The rear half of a toy's remote control lies in a child's palm and holds two AAA cells (10.5 x 44.5 mm) side by side. From the middle of its outer face (x across, y along, z inward, mm), it meets the front half at z 9.5 on an outline of 42 x 104 with 9 mm corners, and is screwed from behind into 4.6 mm bosses at (±15.8, -28) and (-14, 45); a circuit board begins at y 6.7 with its underside at z 12.4, and seven keys press on it between y 10 and 42. A door 23.6 wide and 1.4 thick closes the cells from y -48.2 to 13, with a hook at the lower end and a necked 2.3 mm screw at y 9.4, and an aerial wire leaves the far end at x 12 in a stub 13 mm long that both halves share. Contacts are 0.3 mm strips with a dimple 0.7 mm high at each pole and a spring at each minus, a reversed cell must not connect, and 50,000 are made yearly.

ABS takes knocks and moulds cleanly, here with 1.6 mm walls and 2° of draft on the sides.

The cells lie toward the lower end. Their bay is 49.4 mm long and with its end wall stops at y 6.5, just short of the board, which can then lie lower than the bay's roof. The bay opens to the door, and inward only by small slots for the contacts' tags. Its contacts sit in moulded slots, and shoulders 4 mm apart at each plus keep a reversed cell off the contact.

Three hollow pillars, 7.3 mm across, bring the screw heads close to the joint, so that short screws do, and a ring at the top of each centres the front's boss.

Key presses would bend the board, so two posts on the centre line, at y 17.5 and 31.5, rise to its underside. The door lies flush in a recess with 0.15 mm of play. Half of the tapered aerial stub is moulded on.

CAD program (CadQuery, mm):

```python
"""Handset back. The back with the cell bay"""

import math
import cadquery as cq

SKIN = 1.6  # outer walls
THIN = 1.2  # walls of the cell bay
DRAFT = 0.6
PLAY = 0.15
SCREW_D = 2.3
PILOT_D = 1.8
CLEAR_D = 2.5
BOSS_D, PILLAR_D, SINK_D = 4.6, 7.3, 4.9
SEAT, NEST = 1.4, 0.8  # floor under a screw's head; depth to which a boss nests in its pillar
NECK_END = 5.2
DOOR_PILOT_DEPTH = 9.2
DOOR_T = 1.4
CELL_D = 10.3
CELL_PITCH = 10.6
BAY_HALF = 24.7
CONTACT_MARGIN = 3.7
TAG_W = 2.4
POST_W = 4.4
POST_H = 7.6
PLUS, MINUS = 1, -1
SLOT_W, SLOT_PAD, SLOT_PLAY = 0.4, 1.6, 0.1
MOUTH_WS = {PLUS: 4, MINUS: 5.6}  # only a pip passes the shoulders at a plus; the flat end of a reversed cell stays 0.6 off the dimple
MARK_AT, MARK_L, MARK_W, MARK_DEPTH = 18.5, 4, 0.8, 0.25  # plus and minus under each cell
HANDSET_W, HANDSET_L, HANDSET_R, HANDSET_DRAFT = 42, 104, 9, 2
HANDSET_SPLIT_Z = 9.5
STUB_X, STUB_DS, STUB_L, STUB_ROOT, STUB_ROUND = 12, (10, 7.8), 13, 6, 2.2  # it tapers from its root inside the case to its tip
RING_Y = 31.5
SMALL_KEY_Y = 10.5
HANDSET_SCREWS = [(-15.8, -28), (15.8, -28), (-14, 45)]
HANDSET_BOARD_Z = 12.4
HANDSET_BAY_Y, HANDSET_CELL_Z, HANDSET_DOOR_YS, HANDSET_DOOR_SCREW_Y = -19.4, 6.9, (-48.2, 13), 9.4
X, Y, Z = cq.Vector(1, 0, 0), cq.Vector(0, 1, 0), cq.Vector(0, 0, 1)


def lean(length, angle=DRAFT):
    return length * math.tan(math.radians(angle))


def span(middle, half):
    return middle - half, middle + half


def on(side, *xs):
    return tuple(side * x for x in xs)


def block(xs, ys, zs):
    middle = tuple(sum(pair) / 2 for pair in (xs, ys, zs))
    return cq.Workplane(origin=middle).box(*(abs(b - a) for a, b in (xs, ys, zs)))


def rib(xs, ys, zs, way=Z, draft=DRAFT):
    """A drafted block that has these sizes at its tip, which points along way (Z or Y)."""
    size = cq.Vector(*(abs(b - a) for a, b in (xs, ys, zs)))
    middle = cq.Vector(*(sum(pair) / 2 for pair in (xs, ys, zs)))
    length = abs(size.dot(way))
    root = cq.Plane(middle - way * (length / 2), X, way)
    width, height = (abs(size.dot(d)) + 2 * lean(length, draft) for d in (root.xDir, root.yDir))
    return cq.Workplane(root).rect(width, height).extrude(length, taper=draft)


def rod(at, d, length):
    return cq.Workplane(origin=at).circle(d / 2).extrude(length)


def cone(at, d0, d1, length):
    return cq.Workplane(obj=cq.Solid.makeCone(d0 / 2, d1 / 2, length, cq.Vector(*at), Z))


def peg(at, d, length):
    """A drafted pin that is d across at its tip."""
    return cone(at, d + 2 * lean(length), d, length)


def contact_slot(poles, depth):
    """The slot for a cell contact, in the contact's plane, whose z points at the cell and whose y points out of the bay. Poles: those that it meets."""
    cells = len(poles)
    slot = rib(span(0, contact_half(cells) + SLOT_PLAY), (0, depth), (0, SLOT_W), -Y, draft=0.55)
    for x, pole in zip(pole_xs(cells), poles):
        slot = slot.union(rib(span(x, MOUTH_WS[pole] / 2), (0, depth), (0.2, SLOT_PAD + 0.3), -Y))
        mark = cq.Workplane(origin=(x, 0, BAY_HALF - MARK_AT))
        slot = slot.union(mark.box(MARK_W, 2 * MARK_DEPTH, MARK_L))
        if pole == PLUS:
            slot = slot.union(mark.box(MARK_L, 2 * MARK_DEPTH, MARK_W))
    if cells == 1:
        return slot.union(block(span(0, TAG_W / 2 + 0.2), (-THIN - 0.5, 0.1), (0, 1.1)))
    return slot.union(rib(span(0, CELL_PITCH / 2), (POST_H, depth), (0.2, SLOT_PAD + 0.3), -Y)).cut(
        rib(span(0, POST_W / 2 - lean(POST_H)), (0, POST_H), (-0.5, SLOT_PAD), Y)
    )


def pole_xs(cells):
    return [CELL_PITCH * (k - (cells - 1) / 2) for k in range(cells)]


def contact_half(cells):
    return CONTACT_MARGIN + (cells - 1) * CELL_PITCH / 2


def handset_level(z, inset=0.0):
    inset += lean(abs(z - HANDSET_SPLIT_Z), HANDSET_DRAFT)
    return (
        cq.Sketch()
        .rect(HANDSET_W - 2 * inset, HANDSET_L - 2 * inset)
        .vertices()
        .fillet(HANDSET_R - inset)
        .moved(cq.Location(cq.Vector(0, 0, z)))
    )


def stub(inset=0.0):
    """The lower half of the aerial stub."""
    root, tip = (d / 2 - inset for d in STUB_DS)
    end = STUB_L - inset
    section = (
        cq.Sketch()
        .polygon([(0, -STUB_ROOT), (root, -STUB_ROOT), (tip, end), (0, end), (0, -STUB_ROOT)])
        .vertices(">XY")
        .fillet(STUB_ROUND - inset)
    )
    return (
        cq.Workplane(origin=(STUB_X, HANDSET_L / 2, HANDSET_SPLIT_Z))
        .placeSketch(section)
        .revolve(180, (0, 0, 0), (0, 1, 0))
    )


def handset_seats():
    z = HANDSET_CELL_Z + CELL_D / 2
    places = [(0, -1, (PLUS, MINUS)), (-CELL_PITCH / 2, 1, (MINUS,)), (CELL_PITCH / 2, 1, (PLUS,))]
    return [(cq.Plane((x, HANDSET_BAY_Y + s * BAY_HALF, z), X * -s, Y * -s), poles) for x, s, poles in places]


roof, wide = HANDSET_CELL_Z + CELL_D / 2, CELL_PITCH + 0.1
door_y0, door_y1 = HANDSET_DOOR_YS

# case
outside = (
    cq.Workplane()
    .placeSketch(handset_level(0, 1), handset_level(1), handset_level(HANDSET_SPLIT_Z))
    .loft(ruled=True)
)
inside = (
    cq.Workplane()
    .placeSketch(handset_level(SKIN, SKIN), handset_level(HANDSET_SPLIT_Z, SKIN))
    .loft(ruled=True)
)
part = outside.union(stub()).cut(inside).cut(stub(SKIN))

# door frame, cell bay and the boss for the door's screw
part = (
    part.union(block(span(0, wide + 2.5), (door_y0 - 2.4, door_y1 + 1.4), (SKIN, 2 * DOOR_T)))
    .cut(block((-4.3, 4.3), (door_y0 - 1.5, HANDSET_BAY_Y - BAY_HALF - 1.35), (SKIN, 2 * DOOR_T)))
    .union(rib(span(0, wide + THIN), span(HANDSET_BAY_Y, BAY_HALF + THIN), (SKIN, roof + THIN)))
    .union(peg((0, HANDSET_DOOR_SCREW_Y, SKIN), BOSS_D, DOOR_PILOT_DEPTH + 0.9))
    .union(rib(span(0, 1.2), (HANDSET_BAY_Y + BAY_HALF + 0.5, HANDSET_DOOR_SCREW_Y), (SKIN, DOOR_PILOT_DEPTH + 0.3)))
)

# pillars: room for head and driver, the screw's hole, and the nest that pilots the mating boss
for x, y in HANDSET_SCREWS:
    part = part.union(peg((x, y, 1), PILLAR_D, HANDSET_SPLIT_Z - 1))
    part = part.union(rod((x, y, HANDSET_SPLIT_Z), BOSS_D + 2.1, NEST))
    if y < 0:
        part = part.union(rib(on(math.copysign(1, x), wide + 0.6, abs(x)), span(y, 2), (SKIN, HANDSET_SPLIT_Z - 0.3)))
    part = (
        part.cut(peg((x, y, -1), SINK_D, HANDSET_SPLIT_Z - SEAT + 1))
        .cut(rod((x, y, 0), CLEAR_D, HANDSET_SPLIT_Z))
        .cut(cone((x, y, HANDSET_SPLIT_Z), BOSS_D + 0.25, BOSS_D + 0.5, NEST))
    )

for y in (RING_Y, SMALL_KEY_Y + 7):  # posts that back the board where the keys push
    part = part.union(peg((0, y, SKIN), 2.4, HANDSET_BOARD_Z - SKIN))

# openings for the door and the cells
door = (
    block(span(0, CELL_PITCH + THIN + PLAY), (door_y0 - PLAY, door_y1 + PLAY), (0, DOOR_T))
    .edges("|Z")
    .fillet(1.5 + PLAY)
)
part = (
    part.cut(door)
    .cut(block((-4.3, 4.3), (door_y0 - PLAY, HANDSET_BAY_Y - BAY_HALF - 1.35), (0, SKIN + 0.1)))
    .cut(rib(span(0, wide), span(HANDSET_BAY_Y, BAY_HALF - SLOT_PAD), (1, roof)))
)
for seat, poles in handset_seats():
    part = part.cut(contact_slot(poles, roof - 1).val().moved(cq.Location(seat)))

# the hole for the door's screw, whose thread backs out into the wide part and is free there before it meets the door
neck = NECK_END - DOOR_T
pilot_depth = DOOR_PILOT_DEPTH - neck
part = (
    part.cut(peg((0, HANDSET_DOOR_SCREW_Y, DOOR_T), CLEAR_D, neck))
    .cut(peg((0, HANDSET_DOOR_SCREW_Y, NECK_END), PILOT_D - lean(pilot_depth), pilot_depth))
    .cut(cone((0, HANDSET_DOOR_SCREW_Y, NECK_END), SCREW_D + 0.1, PILOT_D, 0.3))
)

result = part
```
